Twelve thin wires have to enter a sealed camera head through the pivot on which it pans 280°, and the same pivot guides the head from below. It stands in a 14 mm reamed hole in a 6 mm plate; above the plate's upper face, a 12 mm shaft seal fills 1.1 to 5.1 mm and a 10 × 19 × 5 mm bearing 5.2 to 10.2 mm, both turning with the head, and water at up to 4.9 bar surrounds the joint between them and the plate. We build 120 a year; each pivot must stay fixed under 75 N from the side and keep sewage out of both the head and the wire space under the plate.

I turn the pivot from stainless 316 and plunge-grind the 12 mm track, since grit and sewage would soon pit a softer or rusting surface under the seal's lip.

A 7.2 mm bore runs right through. The twelve wires fill only part of it, so they can twist as the head pans. Both ends are chamfered, the lower one by 1 mm, to spare their insulation. The wall is still 1.4 mm under the bearing. 75 N acts 7.7 mm above the plate and causes about 4 MPa at the track.

The foot is 14.05 mm across and pressed into the plate, so it needs no screws in a place where there is no room for them. A 17 mm collar, 0.6 mm thick, sets its height. A groove in the foot leaves 1.15 mm for a 1.5 mm O-ring, a squeeze of 23%, because a press fit alone isn't watertight. The plate's hole is still drawn with a sharp edge, which would cut the O-ring on its way in, as the ring stands 0.35 mm proud of the hole all round. So I ask the plate's designer to give the hole's upper edge, before any foot is pressed in, a 20° lead-in, 15 mm wide at the mouth and 1.4 mm deep. It ends 1.2 mm above the groove, and the collar covers it. The press fit keeps 2.1 mm of its length and still holds several hundred newtons, while the 75 N pries at it with 75 × 7.7 / 8.5 = 68 N.

CAD program (FreeCAD, mm):

```python
"""Lower trunnion, drawn upside down: z runs down from the head's centre, and the plate's upper face is at z = 31."""

import FreeCAD as App
import Part
from FreeCAD import Vector

FORK_HALF = 31
TRUNNION_R = 5.99
PAN_BEARINGS = (24, 20.8)


def turned(*profile):
    """A profile of (radius, z) turned about z."""
    points = [Vector(r, 0, z) for r, z in profile]
    face = Part.Face(Part.makePolygon(points + points[:1]))
    return face.revolve(Vector(0, 0, 0), Vector(0, 0, 1), 360)


bearing = PAN_BEARINGS[1]
result = turned((4, bearing), (4.7, bearing), (4.99, bearing + 0.3), (4.99, bearing + 5.3), (5.7, bearing + 5.3), (TRUNNION_R, bearing + 6), (TRUNNION_R, 30.4), (8.5, 30.4), (8.5, FORK_HALF),
                (7.025, FORK_HALF), (7.025, 33.6), (5.85, 33.6), (5.85, 35.6), (7.025, 35.6), (7.025, 36.5), (6.7, 37), (4.6, 37), (3.6, 36), (3.6, bearing + 0.4))

Part.show(result)
```
